An electronics case on a spray drone, 234 x 100 mm, is shut by a 2 mm aluminium lid through which plugs pass, and the joint must keep out hose water (IP56); 2,000 seals are needed a year. From the case's centre, fourteen 2.9 mm screws sit at x = 0, ±44 and ±88 with y = ±52, and at x = ±119 with y = 11 and -32; twelve 14 mm sockets stand at y = -23, 18 mm apart from x = -99. Three modules at x = -68, 0 and 68 each push a 30 x 8 mm plug through at y = 19 and a 4 mm pin at y = 32 (x = -80, 0 and 80), and are held by nuts with 6.3 mm flanges at 26 right, 17 up and 26 left, 17 down of the plug; the gap between the lid and the case's 2.5 mm wide rim is to be 1.3 mm, and inside the rim the case is open.

Water can enter at the rim and beside every plug, so one sheet lies under the whole lid; a ring round the rim would leave eighteen openings bare. At the rim the sheet is pressed and seals; beside the plugs it only grips, which stops splashes but not a hose. The lid is thin and its screws are 44 mm apart, so the sheet must be soft. Closed-cell foam 2 mm thick, pressed to 1.3 mm, is squeezed by 35% without bowing the lid. Foam can't hold that gap by itself: if it lay under the screws too, they would crush it. So a stop 5 mm across and 1.3 mm high, bored 3.2 mm for the screw, is asked of the case's designer on each of the fourteen screw bosses, and the sheet's screw holes are 5 mm wide to let the stops through. Beside each screw, 2 mm of the rim's 2.5 mm stays under foam.

Openings are cut undersize so that the foam grips what passes through: 13.4 mm on the 14 mm sockets, 29.4 x 7.4 mm on the module plugs and 3.4 mm on the pins. That is 0.3 mm a side. But nothing backs the foam there: stretched by 4.5% round a socket, it presses with under 10 kPa, while the IP56 jet, 100 L/min from a 12.5 mm nozzle, strikes at 13.6 m/s, or 92 kPa. With the foam alone, a hose could drive water in beside the plugs. So once the lid is screwed down, a 3 mm bead of neutral-cure silicone closes the gap between the lid and each socket. The modules sit flat on the lid, and a bead under them would be squeezed into their plugs; theirs runs round the foot of each module, and a dab under the heads of its two screws closes the way through the nuts. To open the case or change a module, the silicone is cut and laid afresh. The nut flanges sit in 6 mm holes, and the stops round the lid's screws in 5 mm.

The outline follows the rim and its screw ears and stands 0.8 mm proud, so a slightly shifted sheet still covers the edge. A steel-rule die cuts it all in one stroke.

The part in FreeCAD (millimetres):

```python
"""Interface gasket."""

import math

import FreeCAD as App
import Part
from FreeCAD import Vector

SIDES = (1, -1)
CASE_HALF = (117, 50)
GASKET_T = 2
CASE_LID_SCREWS = [*((x, j * 52) for x in range(-88, 89, 44) for j in SIDES), *((i * 119, y) for i in SIDES for y in (11, -32))]
MODULES = {"Power module": -68, "Flight controller": 0, "RTK module": 68}
MODULE_Y = 19
MODULE_SCREWS, MODULE_WINDOW = [(26, 17), (-26, -17)], (32, 10)
MODULE_KEY, MODULE_KEY_Y = (4, 7), 13  # each module's key pin has a hole only in its own bay, one way round; elsewhere it holds the plug 3 clear of the lid
MODULE_KEY_X = dict(zip(MODULES, (-12, 0, 12)))
PORTS = dict(zip(["front left", "rear left", "battery", "lamps", "lidar", "radar", "altimeter", "camera", "pumps", "payload", "rear right", "front right"], range(-99, 100, 18)))
PORT_Y = -23
PORT_D = 14


def figure(points):
    """A face in XY through corners (x, y); (x, y, r) rounds one."""
    ends = []
    for before, corner, after in zip(points[-1:] + points[:-1], points, points[1:] + points[:1]):
        p, r = Vector(*corner[:2]), corner[2] if len(corner) > 2 else 0
        a, b = (Vector(*before[:2]) - p).normalize(), (Vector(*after[:2]) - p).normalize()
        half = a.getAngle(b) / 2
        ends.append((p + a * (r / math.tan(half)), p + (a + b).normalize() * (r / math.sin(half) - r), p + b * (r / math.tan(half))) if r else (p,))
    edges = []
    for this, following in zip(ends, ends[1:] + ends[:1]):
        if len(this) > 1:
            edges.append(Part.Arc(*this).toShape())
        if (this[-1] - following[0]).Length > 1e-6:
            edges.append(Part.LineSegment(this[-1], following[0]).toShape())
    return Part.Face(Part.Wire(edges))


def inset(points, d):
    """The same outline, moved inward by d."""
    turn = math.copysign(1, sum(a[0] * b[1] - b[0] * a[1] for a, b in zip(points, points[1:] + points[:1])))
    out = []
    for before, corner, after in zip(points[-1:] + points[:-1], points, points[1:] + points[:1]):
        p = Vector(*corner[:2])
        a, b = (p - Vector(*before[:2])).normalize(), (Vector(*after[:2]) - p).normalize()
        q = p + Vector(-a.y - b.y, a.x + b.x, 0) * (turn * d / (1 + a.dot(b)))
        out.append((q.x, q.y, *(max(r - math.copysign(1, turn * a.cross(b).z) * d, 0.4) for r in corner[2:])))
    return out


def oblong(x0, x1, y0, y1, *r):
    return [(x0, y0, *r), (x1, y0, *r), (x1, y1, *r), (x0, y1, *r)]


def plate(outline, holes, t, windows=()):
    flat = figure(outline).extrude(Vector(0, 0, t))
    cutters = [Part.makeCylinder(d / 2, t, Vector(x, y, 0)) for x, y, d in holes]
    cutters += [figure(window).extrude(Vector(0, 0, t)) for window in windows]
    return flat.cut(cutters)


def case_rim(grow=0.0):
    """The interface case's outline with the ears of its lid screws."""
    x, y = CASE_HALF
    ear = ((9, 0, 2), (4, 6.5, 2.5), (-4, 6.5, 2.5), (-9, 0, 2))
    top = [(u + along, y + out, r) for u, v in sorted(CASE_LID_SCREWS, reverse=True) if v > y for along, out, r in ear]
    end = [(x + out, v - along, r) for u, v in sorted(CASE_LID_SCREWS) if u > x for along, out, r in ear]
    return inset([*end, (x, y, 6), *top, (-x, y, 6), *((-u, v, r) for u, v, r in end[::-1]), (-x, -y, 6), *((u, -v, r) for u, v, r in top[::-1]), (x, -y, 6)], -grow)


LID_EARS = [(x, y, 3.2) for x, y in CASE_LID_SCREWS]
LID_NUTS = [(x + u, MODULE_Y + v, 4.2) for x in MODULES.values() for u, v in MODULE_SCREWS]
LID_KEYS = [(x + MODULE_KEY_X[name], MODULE_Y + MODULE_KEY_Y, MODULE_KEY[0] + 0.3) for name, x in MODULES.items()]
LID_WINDOWS = [oblong(x - MODULE_WINDOW[0] / 2, x + MODULE_WINDOW[0] / 2, MODULE_Y - MODULE_WINDOW[1] / 2, MODULE_Y + MODULE_WINDOW[1] / 2, 1) for x in MODULES.values()]
GASKET_LIP, GASKET_GRIP = 0.8, 0.3  # the grip stops splashes; silicone outside the lid stops a hose
STOP_D = 5  # stops on the case's screw bosses pass through the sheet and hold the lid 1.3 off the rim
GASKET_HOLES = [*((x, y, STOP_D) for x, y, d in LID_EARS), *((x, y, 6.3 - GASKET_GRIP) for x, y, d in LID_NUTS), *((x, y, MODULE_KEY[0] - 2 * GASKET_GRIP) for x, y, d in LID_KEYS),
                *((x, PORT_Y, PORT_D - 2 * GASKET_GRIP) for x in PORTS.values())]
GASKET_WINDOWS = [inset(window, 1 + GASKET_GRIP) for window in LID_WINDOWS]


def make_interface_gasket():
    return plate(case_rim(GASKET_LIP), GASKET_HOLES, GASKET_T, GASKET_WINDOWS)


result = make_interface_gasket()
Part.show(result)
```
